- One of two identical, opposed jaws of a small gripper, set at half a turn to each other.
- Datum: the pinion's axis, z = 0 on its servo's horn. The jaw slides along y, with its gripping face 2.5 mm from the axis when shut and 12 mm when open.
- Pinion: 14 teeth, module 0.8, 20°, profile shift 0.3, from z = 1 to 5.4. Stall torque 0.39 N·m, shared by both jaws.
- The guide is 53 mm long, with a channel 20.6 mm wide above z = 1. Grooves widen it to 23.6 mm at z = 1 to 3.8 and at z = 5.7 to 7.7.
- A slot 2.8 mm wide in its floor, along x = 0, can stop an M2 screw. It ends 24.5 mm from the axis.
- A glued rubber pad 19 mm wide grips at z = 37.5.
- 10 a year, running dry.

Half the pinion's torque gives each jaw 0.39 / (2 x 0.0056) = 35 N at the pad. The finger is 20 mm wide and 2.7 mm thick. An 8 mm radius blends it into its foot, so the weakest section lies about 21 mm below the pad, at roughly 30 MPa. With a sharp corner the lever would be 29 mm and the stress 42 MPa, close to what sintered PA12 bears.

The foot is only 15 mm long and would tip by itself. The rack runs on under the opposite jaw, and a tongue along its full 41 mm rides in the guide's lower groove. Tongues on both sides of the foot run in the upper pair. The rack's end is ramped by 1.5 mm.

A boss under the foot holds an M2 insert. Its screw projects into the guide's slot and stops the jaw when open.

Teeth, tongues and finger come out of the nylon powder in one piece, without supports, and slide dry.

The part in FreeCAD (millimetres):

```python
"""Jaw. The finger's gripping face is y = 0 and its foot runs to +y; the rack lies under the foot at +x."""

import math
import FreeCAD as App
import Part
from FreeCAD import Vector

MODULE, PINION_TEETH, SHIFT, BACKLASH, PINION_FLANGE_T, TEETH_W = 0.8, 14, 0.3, 0.2, 1, 4.4
PITCH_R = MODULE * PINION_TEETH / 2
GUIDE_PLAY = 0.3
JAW_W, FOOT_L, FOOT_Z, TONGUE_W, TONGUE_T = 20, 15, (6, 8.5), 1.5, 1.4
FINGER_T, FINGER_TIP, FINGER_BLEND = 2.7, 41, 8
RACK_REACH, RACK_TONGUE_T, RACK_RAMP = 26, 2.2, 1.5  # the rack never leaves the other jaw's foot, and its tongue guides the jaw
JAW_SCREW_Y = 11.5
JAW_BOSS_D = 6.6
M2_HEAD_CLEAR = 4.4
M2_HEAD_H = 1.8
M2_INSERT_D = 3

pitch, flank, datum = math.pi * MODULE, math.tan(math.radians(20)), PITCH_R + SHIFT * MODULE
low, high, back = PINION_FLANGE_T + GUIDE_PLAY, PINION_FLANGE_T + TEETH_W, JAW_W / 2

# Rack, from the tips of its teeth to its back
tip = datum - MODULE
rack = Part.Face(Part.makePolygon([
    Vector(tip, -RACK_REACH, low),
    Vector(tip, FOOT_L, low),
    Vector(tip, FOOT_L, high),
    Vector(tip, -RACK_REACH + RACK_RAMP, high),
    Vector(tip, -RACK_REACH, high - RACK_RAMP),
    Vector(tip, -RACK_REACH, low),
])).extrude(Vector(back - tip, 0, 0))
rack = rack.fuse(Part.makeBox(back - tip, FOOT_L, FOOT_Z[0] - high, Vector(tip, 0, high))).removeSplitter()

# Tooth spaces
half = pitch / 4 + BACKLASH / 4
outline = [
    Vector(-1.2 * MODULE, -half - 1.2 * MODULE * flank, 0),
    Vector(1.25 * MODULE, 1.25 * MODULE * flank - half, 0),
    Vector(1.25 * MODULE, half - 1.25 * MODULE * flank, 0),
    Vector(-1.2 * MODULE, half + 1.2 * MODULE * flank, 0),
]
space = Part.Face(Part.makePolygon(outline + outline[:1])).extrude(Vector(0, 0, FOOT_Z[0]))
rack = rack.cut([space.translated(Vector(datum, k * pitch, 0)) for k in range(-7, 3)])

rack_tongue = Part.makeBox(TONGUE_W, FOOT_L + RACK_REACH, RACK_TONGUE_T, Vector(back, -RACK_REACH, low))


# Finger and foot, drawn from the side
def side_point(y, z):
    return Vector(-back, y, z)


def side_arc(start, centre, radius, angle, end):
    a = math.radians(angle)
    middle = side_point(centre[0] + radius * math.cos(a), centre[1] + radius * math.sin(a))
    return Part.Arc(side_point(*start), middle, side_point(*end)).toShape()


tip_r, foot_chamfer = 1, 0.8
blend_top = FOOT_Z[1] + FINGER_BLEND
lines = Part.makePolygon([
    side_point(FINGER_T - tip_r, FINGER_TIP),
    side_point(0, FINGER_TIP),
    side_point(0, FOOT_Z[0]),
    side_point(FOOT_L, FOOT_Z[0]),
    side_point(FOOT_L, FOOT_Z[1] - foot_chamfer),
    side_point(FOOT_L - foot_chamfer, FOOT_Z[1]),
    side_point(FINGER_T + FINGER_BLEND, FOOT_Z[1]),
])
side = Part.Wire(lines.Edges + [
    side_arc((FINGER_T + FINGER_BLEND, FOOT_Z[1]), (FINGER_T + FINGER_BLEND, blend_top), FINGER_BLEND, 225,
             (FINGER_T, blend_top)),
    Part.LineSegment(side_point(FINGER_T, blend_top), side_point(FINGER_T, FINGER_TIP - tip_r)).toShape(),
    side_arc((FINGER_T, FINGER_TIP - tip_r), (FINGER_T - tip_r, FINGER_TIP - tip_r), tip_r, 45,
             (FINGER_T - tip_r, FINGER_TIP)),
])
finger = Part.Face(side).extrude(Vector(2 * back, 0, 0))

tongues = Part.makeBox(JAW_W + 2 * TONGUE_W, FOOT_L, TONGUE_T, Vector(-back - TONGUE_W, 0, FOOT_Z[0]))
boss = Part.makeCylinder(JAW_BOSS_D / 2, FOOT_Z[0] - low, Vector(0, JAW_SCREW_Y, low))
jaw = finger.multiFuse([rack, rack_tongue, tongues, boss]).removeSplitter()

# Screw hole and its head
jaw = jaw.cut(Part.makeCylinder(M2_INSERT_D / 2, FOOT_Z[1], Vector(0, JAW_SCREW_Y, low)))
jaw = jaw.cut(Part.makeCylinder(M2_HEAD_CLEAR / 2, 2 * M2_HEAD_H, Vector(0, JAW_SCREW_Y, FOOT_Z[1] - M2_HEAD_H)))

result = jaw.removeSplitter()
Part.show(result)
```
